When a sliding table reaches its right-hand end, something under it has to press a microswitch on the base, 10 mm below the table's underside. The datum is an M3 screw that comes down through the table and ends 8 mm below it; a plain M3 nut is to go on it. The table also has a slot 3.4 mm wide and 6.4 mm long, running left to right, centred 10 mm to the right of the screw. It goes through the table's 6 mm, and a phone and its holder lie over it, so nothing may stand out at the top. The pressing face belongs 8 mm to the left of the screw and must be adjustable by 1.5 mm each way. It meets the lever 8 to 19 mm behind the screw, in a band 5.5 to 8.7 mm below the table. The switch's case stands to the right of the lever and starts 7.1 mm behind the screw. The lever's force is light. The yearly need is one.

A block under the table holds the screw, and a 5 mm thick arm reaches 22 mm back past the lever. The block is only 10 mm wide, so it passes the switch's case with 2.1 mm to spare.

For the adjustment, the screw hole is a slot that allows 1.5 mm each way. The nut lies in a channel 5.7 mm wide, which keeps it from turning while the part shifts. A 3 mm peg runs in the table's slot and keeps the arm square, so one screw is enough.

The height is 8.4 mm. That hides the end of the screw, covers nearly all of the lever and leaves 1.6 mm over the base. The load is light, so printed ABS will do. It prints with the peg upward and support only in the nut's channel.

The part in FreeCAD (millimetres):

```python
"""Home dog."""

import FreeCAD as App
import Part
from FreeCAD import Vector

M3_CLEAR = 3.4
NUT_POCKET_AF = 5.7
LEAD_IN = 0.4
HOME_SET = 1.5
DOG_W, DOG_H, DOG_FACE, DOG_ARM_T, DOG_ARM_L, DOG_ROOF, DOG_NUT_WAY = 10, 8.4, -8, 5, 22, 3.4, 10
DOG_PEG_X = 10
DOG_PEG_D = 3
DOG_PEG_H = 4

left = DOG_FACE - DOG_ARM_T
body = Part.makeBox(DOG_PEG_X + DOG_PEG_D - left, DOG_W, DOG_H, Vector(left, -DOG_W / 2, -DOG_H))
arm = Part.makeBox(DOG_ARM_T, DOG_ARM_L, DOG_H, Vector(left, 0, -DOG_H))
dog = body.fuse(arm).removeSplitter()
upright = [e for e in dog.Edges if abs(e.CenterOfMass.z + DOG_H / 2) < 1e-4]
dog = dog.makeFillet(1, upright)

# the peg keeps it from turning
peg = Part.makeCylinder(DOG_PEG_D / 2, DOG_PEG_H, Vector(DOG_PEG_X, 0, 0))
peg = peg.makeChamfer(LEAD_IN, [e for e in peg.Edges if e.CenterOfMass.z > DOG_PEG_H - 1e-4])
dog = dog.fuse(peg).removeSplitter()

r = M3_CLEAR / 2
slot = Part.Wire([
    Part.makeLine(Vector(-HOME_SET, -r, 0), Vector(HOME_SET, -r, 0)),
    Part.Arc(Vector(HOME_SET, -r, 0), Vector(HOME_SET + r, 0, 0), Vector(HOME_SET, r, 0)).toShape(),
    Part.makeLine(Vector(HOME_SET, r, 0), Vector(-HOME_SET, r, 0)),
    Part.Arc(Vector(-HOME_SET, r, 0), Vector(-HOME_SET - r, 0, 0), Vector(-HOME_SET, -r, 0)).toShape(),
])
dog = dog.cut(Part.Face(slot).extrude(Vector(0, 0, -DOG_ROOF)))

nut_way = Part.makeBox(DOG_NUT_WAY, NUT_POCKET_AF, DOG_H,
                       Vector(-DOG_NUT_WAY / 2, -NUT_POCKET_AF / 2, -DOG_ROOF - DOG_H))
dog = dog.cut(nut_way).removeSplitter()

result = dog
Part.show(result)
```
